- Closes the front of a sealed laser lamp and lets its light out.
- Datum: lamp axis on the plate's inner face, y up.
- Body: 98 mm tube with flat rails 103 mm across at y = 0, between bracket cheeks 103 mm apart that the plate must pass. Three M3 screws at 44 mm radius, at 30°, 150° and 270°, press it onto a soft gasket.
- Light: a flat fan, 110° wide along x at y = 4, leaves a lens 4.1 mm behind the inner face, within 2 mm of the centre. A 36 × 14 × 2 mm window is bonded inside.
- Two sliding shutters outside are held by M3 thumb screws at x = ±10, y = 16.5 and -8.5.
- Three 3 mm light pipes at y = -24, x = -16, 0 and 16.
- An M4 earth connection inside.
- Hosed down outdoors; no screw may open a leak. 2,000 a year.

The plate is flat, so I cut it by laser from 2 mm 5052-H32 aluminium, drill the fitted holes and anodise it with the earth point masked.

Its outline is a 100 mm disc with small ears over the rail ends. The ears span 102 mm, which leaves 0.5 mm to each cheek. At the outer face the fan has spread by 6.1 × tan 55° = 8.7 mm plus the 2 mm at the lens, so a slot 26 mm long and 6.5 mm high passes it. The window overlaps the slot all round for its bond.

The thumb screws go into blind self-clinching nuts in 4.25 mm holes, so removing a screw opens no path inside. The earth stud has a concealed head in a seat 7.4 mm across and 1.1 mm deep, cut from inside; 0.9 mm of plate stays closed over it. The light-pipe holes are 3.1 mm, leaving a thin bond line. With only three screws, the plate bows a little between them, which the gasket must follow.

The model, in OpenSCAD:

```openscad
// Front plate.

$fn = 96;

RAIL_W = 8;
RAIL_FOOT = 11;
RAIL_H = 3;
EAR_SPAN = 102;  // clears the cheeks
PORT_R = 44;
PORT_START = 30;
CAP_D = 100;
PLATE = 2;
CLEAR_M3 = 3.4;
BEAM_Y = 4;
BEAM_SLOT = [26, 6.5];  // passes a fan of 110 degrees
PIPE_D = 3;
PIPE_Y = -24;
PIPE_PITCH = 16;
THUMB_X = 10;
THUMB_Y = 12.5;
CLINCH_HOLE = 4.25;  // seat of an M3 self-clinching nut
BOND = 0.05;
FRONT_EARTH = [0, 26];
STUD_SEAT = 7.4;  // blind seat of an M4 concealed-head clinch stud
STUD_SEAT_H = 1.1;
PORTS = [for (a = [PORT_START:120:359]) PORT_R * [cos(a), sin(a)]];
THUMBS = [for (y = [THUMB_Y, -THUMB_Y], x = [THUMB_X, -THUMB_X]) [x, BEAM_Y + y]];
PIPES = [for (k = [-1:1]) [k * PIPE_PITCH, PIPE_Y]];
EPS = 0.01;

// Rounds the outer corners of a profile.
module round_outer(r) {
    offset(r = r) offset(delta = -r) children();
}

// Rounds the inner corners of a profile.
module round_inner(r) {
    offset(r = -r) offset(delta = r) children();
}

// Through holes at a list of points.
module holes(points, d, thickness) {
    for (p = points)
        translate([p.x, p.y, -EPS])
            cylinder(d = d, h = thickness + 2 * EPS);
}

module rail(span) {
    polygon([
        [span / 2, -RAIL_W / 2],
        [span / 2, RAIL_W / 2],
        [span / 2 - RAIL_H, RAIL_FOOT / 2],
        [span / 2 - RAIL_H, -RAIL_FOOT / 2],
    ]);
}

// A disc with a flat rail on each side.
module railed_disc(d, span, thickness) {
    linear_extrude(thickness)
        round_inner(0.6)
            round_outer(0.6)
                union() {
                    circle(d = d, $fn = 360);
                    rail(span);
                    mirror([1, 0]) rail(span);
                }
}

// The plate's outline, with the holes for the three screws that hold it.
module cap(thickness) {
    difference() {
        railed_disc(CAP_D, EAR_SPAN, thickness);
        holes(PORTS, CLEAR_M3, thickness);
    }
}

module beam_slot() {
    translate([0, BEAM_Y, -EPS])
        linear_extrude(PLATE + 2 * EPS)
            round_outer(0.5)
                square(BEAM_SLOT, center = true);
}

module stud_seat() {
    translate([FRONT_EARTH.x, FRONT_EARTH.y, -EPS])
        cylinder(d = STUD_SEAT, h = STUD_SEAT_H + EPS);
}

difference() {
    cap(PLATE);
    beam_slot();
    holes(THUMBS, CLINCH_HOLE, PLATE);
    holes(PIPES, PIPE_D + 2 * BOND, PLATE);
    stud_seat();
}
```
